This link joins shoulder and elbow of a welding robot; 300 a year. Datum: the shoulder axis and the shoulder reducer's output face. "Out" means away from the robot.

- Shoulder reducer: spigot Ø132, twelve M10 threads on Ø104. The turret's flat end, Ø238, stands 6 mm in.
- Elbow reducer: parallel axis 600 up, output face 20 out, spigot Ø94, nine M8 threads on Ø72. Its Ø133 case, reaching 12 out, must turn.
- A fixed Ø22 stop pin, 135 from the shoulder axis and 173° forward of upright, reaches 4 out. It must meet the link at 92.6° back and 157.5° forward.
- Elbow stop, on a face 8 in: M10 threads at radius 88, 155° and 182° forward of the link's line, and M5 midway.

A Ø32 cable hose must climb the link, shielded from spatter. One clamp holds it 455 up, by an M6 screw from the robot's side; another sits on a 64 × 58 cover, 182 up on the outer side, with four M4 screws at 50 × 40. Each axis needs an M8 thread for a grease nipple, and the outer side one for a transport brace. The shoulder peaks at 1,500 N m, 2,200 in a crash; an elbow stop screw takes 13 kN. Weight counts.

A light, hollow link with a hose inside suits a casting. Milled from solid it would start as a block of about 794 × 261 × 144 mm, 80 kg of aluminium. I choose A356, sand-cast over one core, with 8 mm walls; 300 a year pays for a pattern. At the shoulder the core also hollows the rim round the pocket, to a wall of about 12 mm, with a boss left round the transport brace's thread. A solid rim would be 47 mm thick at the shoulder axis, add about 1.3 kg and invite shrinkage porosity.

The middle is a closed hollow section, stiff in twist. It bows outward, so the hose has room beyond the reducers' screw heads. Pockets open on the outer side at both ends. They let the hose in and out and give a straight way to the screws.

The screws clamp floors 18 mm thick at the shoulder and 20 mm at the elbow. Twelve M10 at about 48 kN hold 12 × 48 × 0.12 × 0.052 = 3.6 kN m by friction, above the crash load. A Ø137 recess clears the elbow reducer's flange by 2 mm.

Two lugs on the lower hub meet the stop pin, and a pad on the upper hub backs the elbow's stop screws. The rear lug runs out to 142 mm from the shoulder axis, past the pin's middle at 134.6. If it ended at 130, the pin would crush its edge in a crash with over 16 kN. Its face lies 0.6 mm up the link from the shoulder axis where the pin touches, which puts the stop at 92.6°. The critical faces and bores are machined after casting.

CAD program (CadQuery, mm):

```python
"""Lower arm. The shoulder axis is x, and z runs up the link; out is -x and forward is -y. The shoulder reducer's output face lies at x = -128."""

import math
import cadquery as cq

LOWER_ARM = 600
DRAFT = 1.5
STOCK = 3
LEAD_IN = 0.5
PITCH = {5: 0.8, 8: 1.25}
CORE_DRILL = {5: 4.2, 8: 6.8}
CLEARANCE = {6: 6.6, 8: 9, 10: 11}
WAYS = {"+X": (1, 0, 0), "-X": (-1, 0, 0)}


def facing(at, way):
    """The workplane through a point that looks one way; its x runs along y."""
    return cq.Workplane(cq.Plane(at, (0, 1, 0), WAYS.get(way, way)))


def polar(radius, angle):
    return radius * math.cos(math.radians(angle)), radius * math.sin(math.radians(angle))


def turned(profile, at):
    """A solid of revolution about the workplane's normal, from (radius, height) corners."""
    solid = cq.Workplane("XZ").polyline(profile).close().revolve(360, (0, 0, 0), (0, 1, 0)).val()
    return solid.moved(cq.Location(at.plane))


def seat(at, d, depth):
    """The tool for an H7 bore with a lead-in."""
    r = d / 2
    return turned([(0, 0), (r + LEAD_IN, 0), (r, -LEAD_IN), (r, -depth), (0, -depth)], at)


def tap(at, d, depth):
    """The tool for a blind tapped hole."""
    r, core, drilled = d / 2, CORE_DRILL[d] / 2, depth + 3 * PITCH[d]
    return turned([(0, 0), (r, 0), (r, -depth), (core, -depth), (core, -drilled), (0, -drilled - core * math.tan(math.radians(31)))], at)


TICK, NOTCH = 1.5, 4  # width of a zero mark, and its length where it is a notch in a rim


def outline(points, radius=0):
    """A wire through corners (u, v) or (u, v, radius)."""
    face = cq.Face.makeFromWires(cq.Wire.makePolygon([cq.Vector(p[0], p[1], 0) for p in points], close=True))
    for p in points:
        r = p[2] if len(p) > 2 else radius
        if r:
            corner = cq.Vector(p[0], p[1], 0)
            face = face.fillet2D(r, [min(face.Vertices(), key=lambda v: (v.Center() - corner).Length)])
    return face.outerWire()


def oblong(u, v, radius=0):
    return outline([(u[0], v[0]), (u[1], v[0]), (u[1], v[1]), (u[0], v[1])], radius)


def belted(circles):
    """A band round circles (u, v, radius); they are listed anticlockwise."""
    runs = []
    for (u0, v0, r0), (u1, v1, r1) in zip(circles, circles[1:] + circles[:1]):
        side = math.degrees(math.atan2(v1 - v0, u1 - u0) - math.acos((r0 - r1) / math.hypot(u1 - u0, v1 - v0)))
        runs.append((cq.Vector(u0, v0, 0) + cq.Vector(*polar(r0, side)), cq.Vector(u1, v1, 0) + cq.Vector(*polar(r1, side))))
    edges = []
    for (a, b), (c, _) in zip(runs, runs[1:] + runs[:1]):
        edges += [cq.Edge.makeLine(a, b), cq.Edge.makeTangentArc(b, b - a, c)]
    return cq.Wire.assembleEdges(edges)


def tapered(wire, at, height, draft=DRAFT):
    """A boss that rises from a plane with draft."""
    top = wire.offset2D(-abs(height) * math.tan(math.radians(draft)), "intersection")[0]
    return cq.Solid.makeLoft([wire, top.moved(cq.Location(cq.Vector(0, 0, height)))], True).moved(cq.Location(at))


def parted(wire, at, above, draft=DRAFT):
    """A body that draws both ways from the parting plane."""
    return tapered(wire, at, above, draft).fuse(tapered(wire, at, -above, draft))


def section(x, y0, y1, z0, z1, n, slope):
    """The outline across X at x: y0 to y1 wide at the parting, z0 to z1 high. n: 2 an ellipse, 3 full, 6 nearly square."""
    y, half, edges = (y0 + y1) / 2, (y1 - y0) / 2, []
    for high in (z1, z0):
        lean = min(slope * abs(high), 0.6 * half)
        turns = [k * math.pi / 400 for k in range(401)]
        rise = [abs(math.sin(t)) ** (2 / n) if 0 < k < 400 else 0 for k, t in enumerate(turns)]
        fine = [cq.Vector(x, y + (half - lean * r) * math.copysign(abs(math.cos(t)) ** (2 / n), math.cos(t)), high * r) for t, r in zip(turns, rise)]
        run = [0]
        for a, b in zip(fine, fine[1:]):
            run.append(run[-1] + (b - a).Length)
        points = [fine[0]]
        for k in range(1, 12):
            s = run[-1] * k / 12
            i = sum(r <= s for r in run) - 1
            points.append(fine[i] + (fine[i + 1] - fine[i]) * ((s - run[i]) / (run[i + 1] - run[i])))
        points.append(fine[-1])
        ways = [cq.Vector(0, -lean, way * high).normalized() * (run[-1] / 12) for way in (1, -1)]
        edges.append(cq.Edge.makeSpline(points, tangents=ways, parameters=list(range(13)), scale=False))
    return cq.Wire.assembleEdges(edges)


def even(rows):
    """Rows at even steps, on curves that pass through the given ones and never overshoot them."""
    steps = [math.hypot(b[0] - a[0], max(abs(v - u) for u, v in zip(a[1:5], b[1:5]))) for a, b in zip(rows, rows[1:])]
    rates = [[(v - u) / h for u, v in zip(a, b)] for a, b, h in zip(rows, rows[1:], steps)]
    slopes = [rates[0], *([2 * p * q / (p + q) if p * q > 0 else 0 for p, q in zip(a, b)] for a, b in zip(rates, rates[1:])), rates[-1]]
    out, count = [], min(max(round(sum(steps) / 25), 12), 36)
    for i in range(count):
        s, k = i * sum(steps) / (count - 1), 0
        while k < len(steps) - 1 and s > steps[k]:
            s, k = s - steps[k], k + 1
        t, h = s / steps[k], steps[k]
        out.append([(1 + 2 * t) * (1 - t) ** 2 * a + t * (1 - t) ** 2 * h * p + t * t * (3 - 2 * t) * b + t * t * (t - 1) * h * q for a, b, p, q in zip(rows[k], rows[k + 1], slopes[k], slopes[k + 1])])
    return out


def body(rows, at, wall=0):
    """A smooth solid along the plane's x through rows (x, y0, y1, half height, n), parted at z = 0. With a wall: the room inside."""
    rows = [(x, y0 + wall, y1 - wall, wall - half, half - wall, n) for x, y0, y1, half, n in rows]
    return cq.Solid.makeLoft([section(*r, math.tan(math.radians(DRAFT))).moved(cq.Location(at)) for r in even(rows)])


# cycloidal reducers; an output ring is circle, count, thread
J2_CARRIER, J2_OUTPUT, J2_OUT_RING = 132, 34, (104, 12, 10)
J3_FLANGE, J3_CARRIER, J3_OUTPUT, J3_OUT_RING = 133, 94, 29, (72, 9, 8)
STOP_BOLT = 10
BIG_CLAMP_THREAD = 6
J2_SEAT = -94
ZERO_ANGLE = 132
ARM_AXES = cq.Plane((0, 0, 0), (0, 0, 1), (0, 1, 0))
ARM_ROWS = [  # along the arm, outer side, inner side, half depth, fullness
    (-115, -160, -128, 22, 2.2), (-104, -174, -112, 54, 2.2), (-80, -187, -100, 86, 2.2), (-40, -201, -88, 110, 2.2), (0, -214, -84, 117, 2.2),
    (60, -234, -92, 110, 2.2), (130, -251, -120, 88, 2.3), (210, -260, -140, 70, 2.4), (310, -260, -146, 60, 2.4), (400, -252, -140, 58, 2.4),
    (475, -239, -128, 61, 2.5), (540, -218, -110, 67, 2.9), (600, -196, -98, 73, 3.4), (635, -183, -100, 64, 3.6), (660, -172, -106, 42, 3.6), (670, -164, -118, 18, 3)]
ARM_WALL, ARM_HOLLOW = 8, (60, 540)
HUB_R, HUB_FACE, HUB_BACK, ARM_INNER = 119, -123, -146, -134
TOP_HUB_R, TOP_HUB_FACE, TOP_HUB_BACK = 75, -120, -165
J3_SEAT = -119
HUB_FLOOR, TOP_FLOOR, TOP_BOSS, TOP_BOSS_R = -146, -153, -168, 50
FOOT_POCKET = [(0, 0, 70), (0, 146, 19)]
RIM_ROOM = [  # the room in the rim round the foot pocket, about 12 inside the skin; rows like the arm's
    (-97, -162, -128, 40, 2.2), (-75, -175, -112, 73, 2.2), (-37, -189, -100, 98, 2.2), (0, -201, -96, 105, 2.2), (60, -221, -104, 98, 2.2), (90, -229, -112, 89, 2.2)]
TOP_POCKET = [(0, LOWER_ARM, 65), (0, 496, 29)]
COVER_POCKET, COVER_FLOOR = [(0, 130, 19.5), (0, 184, 19.5)], -200  # the hose cover's clamp slides up into it
ARM_PAD = ((232, 390), 20, -263.5)  # along the arm, half width, face
SADDLE = (64, 58)
SADDLE_TILT = 6
SADDLE_WAY = (-math.cos(math.radians(SADDLE_TILT)), 0, -math.sin(math.radians(SADDLE_TILT)))
SADDLE_AT = (-260, 0, 182)
HUB_LUG = (142, 25)  # the forward stop of J2: reach, half width
REAR_LUG = (-0.2, 36)  # its backward stop, along the arm; draft brings the face to 0.6 where the pin touches
STOP_BOSS_D, J3_STOP_R, J3_STOP_ANGLES = 24, 88, (149, 188)  # forward from the arm's line
BUFFER_ANGLE, BUFFER_SPAN, BUFFER_NOSE = sum(J3_STOP_ANGLES) / 2, J3_STOP_ANGLES[1] - J3_STOP_ANGLES[0], 6  # its ends stand so many degrees ahead of the stop bolts
STOP_BOLT_ANGLES = [side * (BUFFER_SPAN / 2 - BUFFER_NOSE) for side in (-1, 1)]
J2_PILOT_DEPTH = HUB_FACE - J2_SEAT + J2_OUTPUT
J2_OUT_DEPTH = J2_SEAT - J2_OUTPUT - HUB_FLOOR
J3_RECESS_DEPTH = 23
J3_PILOT_DEPTH = TOP_HUB_FACE - J3_RECESS_DEPTH - J3_SEAT + J3_OUTPUT
J3_OUT_DEPTH = J3_SEAT - J3_OUTPUT - TOP_BOSS
FIXTURE_HOLES = [(y, z) for z in (150, 478) for y in (-8, 8)]  # hold the arm on the machine
ARM_CLAMP_HOLE, ARM_CLAMP_DEPTH = (-134, 0, 455), 16
TRANSPORT_TAP = (-206, -85, 62)  # for the transport brace; a screw blanks it
TRANSPORT_SINK = 13


def lean(height):
    return height * math.tan(math.radians(DRAFT))


def pad(at, way, d, length):
    """A round boss whose face stays as cast."""
    return turned([(0, -length), (d / 2 + 2 * lean(length), -length), (d / 2, 0), (0, 0)], facing(at, way))


def arm_body(wall=0):
    return body([r for r in ARM_ROWS if not wall or ARM_HOLLOW[0] <= r[0] <= ARM_HOLLOW[1]], ARM_AXES, wall)


def hub(s, r, back):
    return cq.Workplane("YZ", origin=(back, 0, s)).circle(r).extrude(-100 - back).faces("<X").edges().fillet(4)


def arm_skin():
    (pad_from, pad_to), pad_half, pad_face = ARM_PAD
    stop_pad = belted([(0, 0, 30), (*polar(J3_STOP_R, 90 + J3_STOP_ANGLES[0]), STOP_BOSS_D / 2 + 2), (0, 8 - J3_STOP_R, 26)])
    saddle_axes = cq.Plane(SADDLE_AT, (SADDLE_WAY[2], 0, -SADDLE_WAY[0]), (0, 1, 0))
    return (
        cq.Workplane(obj=arm_body())
        .intersect(parted(outline([(-130, -300), (700, -300), (700, -100), (420, -100), (300, ARM_INNER), (-130, ARM_INNER)]), ARM_AXES, 130, draft=1))
        .union(hub(0, HUB_R, HUB_BACK))
        .union(hub(LOWER_ARM, TOP_HUB_R, TOP_HUB_BACK))
        .union(parted(oblong((HUB_R - 12, HUB_LUG[0]), (HUB_BACK + 3, HUB_FACE + 6)), ARM_AXES, HUB_LUG[1]))
        .union(tapered(oblong((HUB_BACK + 3, HUB_FACE + 6), REAR_LUG), cq.Plane.named("XZ", (0, HUB_R - 15, 0)), HUB_R - 15 - HUB_LUG[0]))
        .union(tapered(stop_pad, facing((TOP_HUB_BACK + 5, 0, LOWER_ARM), "+X").plane, TOP_HUB_FACE - TOP_HUB_BACK + 2, 4))
        .intersect(parted(outline([(-140, -300), (700, -300), (700, TOP_HUB_FACE + STOCK + 1), (300, TOP_HUB_FACE + STOCK + 1), (200, HUB_FACE + STOCK + 1), (-140, HUB_FACE + STOCK + 1)]), ARM_AXES, HUB_LUG[0] + STOCK, draft=1))
        .union(parted(outline([(pad_from - 12, pad_face + 28), (pad_from, pad_face - 2, 8), (pad_to - 50, pad_face - 2, 200), (pad_to, pad_face + 7, 6), (pad_to + 8, pad_face + 34)]), ARM_AXES, pad_half))
        .union(parted(oblong((-SADDLE[1] / 2 - 1, SADDLE[1] / 2 + 1), (-STOCK, 30), 2), saddle_axes, SADDLE[0] / 2))
    )


def arm_pocket(circles, floor):
    """A pocket in the arm's outer side; it runs out through the skin."""
    wire = belted(circles).moved(cq.Location(facing((floor, 0, 0), "+X").plane))
    return cq.Solid.extrudeLinear(wire, [], cq.Vector(-150, 0, 0))


def arm_room():
    clamp_x, clamp_y, clamp_z = ARM_CLAMP_HOLE
    brace_x, brace_y, brace_z = TRANSPORT_TAP
    return (
        cq.Workplane(obj=arm_pocket(FOOT_POCKET, HUB_FLOOR))
        .union(arm_pocket(COVER_POCKET, COVER_FLOOR))
        .union(arm_pocket(TOP_POCKET, TOP_FLOOR))
        .union(body(RIM_ROOM, ARM_AXES).intersect(arm_pocket([(0, 0, 110), (0, 60, 110)], HUB_FLOOR)))
        .cut(turned([(0, -1), (63, -1), (62, STOCK), (0, STOCK)], facing((HUB_FLOOR, 0, 0), "-X")))
        .cut(turned([(0, TOP_BOSS - TOP_FLOOR - 1), (TOP_BOSS_R + 2, TOP_BOSS - TOP_FLOOR - 1), (TOP_BOSS_R, STOCK), (0, STOCK)], facing((TOP_BOSS, 0, LOWER_ARM), "-X")))
        .union(arm_body(ARM_WALL).intersect(parted(oblong((ARM_HOLLOW[0] + 16, ARM_HOLLOW[1] - 8), (-300, HUB_FLOOR + 1)), ARM_AXES, 130, draft=1)))
        .cut(pad((clamp_x - ARM_CLAMP_DEPTH, clamp_y, clamp_z), "-X", 18, ARM_CLAMP_DEPTH))
        .cut(pad((brace_x + 23, brace_y, brace_z), "+X", 24, 30))  # the boss round the transport brace's thread
    )


hub_face = facing((HUB_FACE, 0, 0), "+X")
hub_floor = facing((HUB_FLOOR, 0, 0), "-X")
top_face = facing((TOP_HUB_FACE, 0, LOWER_ARM), "+X")
top_boss = facing((TOP_BOSS, 0, LOWER_ARM), "-X")
saddle = facing(SADDLE_AT, SADDLE_WAY)
clamp_face = facing(ARM_CLAMP_HOLE, "+X")

arm = arm_skin().cut(arm_room())

# mill the stock off the faces
arm = (
    arm.copyWorkplane(hub_face).circle(HUB_LUG[0] + 6).cutBlind(4 * STOCK)
    .copyWorkplane(clamp_face).circle(13 / 2).cutBlind(4 * STOCK)
    .copyWorkplane(top_face).center(0, -30).rect(180, 240).cutBlind(4 * STOCK)
    .copyWorkplane(hub_floor).circle(130 / 2).cutBlind(4 * STOCK)
    .copyWorkplane(top_boss).circle(TOP_BOSS_R + 5).cutBlind(4 * STOCK)
    .copyWorkplane(facing((ARM_PAD[2], 0, sum(ARM_PAD[0]) / 2), "-X")).rect(SADDLE[0], 200).cutBlind(4 * STOCK)
    .copyWorkplane(saddle).rect(SADDLE[0] + 10, SADDLE[1] + 4).cutBlind(4 * STOCK)
)

# the shoulder reducer's seat, bolts and grease hole
circle, count, thread = J2_OUT_RING
arm = (
    arm.cut(seat(hub_face, J2_CARRIER, J2_PILOT_DEPTH))
    .copyWorkplane(hub_floor).polarArray(circle / 2, 180 / count, 360, count).hole(CLEARANCE[thread], J2_OUT_DEPTH)
    .copyWorkplane(hub_floor).hole(8, J2_OUT_DEPTH)
)

# the elbow reducer's recess, seat, bolts and grease hole
circle, count, thread = J3_OUT_RING
arm = (
    arm.copyWorkplane(top_face).hole(J3_FLANGE + 4, J3_RECESS_DEPTH)
    .cut(seat(facing((TOP_HUB_FACE - J3_RECESS_DEPTH, 0, LOWER_ARM), "+X"), J3_CARRIER, J3_PILOT_DEPTH))
    .copyWorkplane(top_boss).polarArray(circle / 2, 0, 360, count).hole(CLEARANCE[thread], J3_OUT_DEPTH)
    .copyWorkplane(top_boss).hole(8, J3_OUT_DEPTH)
)

# fixture, saddle, clamp, stops and transport brace
buffer_y, buffer_z = polar(J3_STOP_R, 90 + BUFFER_ANGLE)
brace_x, brace_y, brace_z = TRANSPORT_TAP
arm = (
    arm.copyWorkplane(facing((TOP_HUB_FACE, 0, 0), "+X")).pushPoints(FIXTURE_HOLES).hole(6.6, 36)
    .copyWorkplane(saddle).rarray(50, 40, 2, 2).hole(4, 18)
    .copyWorkplane(clamp_face).hole(CLEARANCE[BIG_CLAMP_THREAD], ARM_CLAMP_DEPTH)
    .copyWorkplane(top_face).pushPoints([polar(J3_STOP_R, 90 + BUFFER_ANGLE + a) for a in STOP_BOLT_ANGLES]).hole(STOP_BOLT, TOP_HUB_FACE - HUB_FLOOR + 1)
    .cut(tap(facing((TOP_HUB_FACE, buffer_y, LOWER_ARM + buffer_z), "+X"), 5, 12))
    .copyWorkplane(facing((brace_x - TRANSPORT_SINK, brace_y, brace_z), "-X")).hole(14, TRANSPORT_SINK)
    .cut(tap(facing(TRANSPORT_TAP, "-X"), 8, 14))
)

# zero marks: each axis has two marks, which line up at 0 degrees
for face, r, angle in ((hub_face, HUB_R, 90 + ZERO_ANGLE), (top_face, TOP_HUB_R, 0)):
    arm = arm.copyWorkplane(face).pushPoints([polar(r + 0.75, angle)]).slot2D(2.5 + TICK, TICK, angle).cutBlind(-NOTCH)

result = arm
```
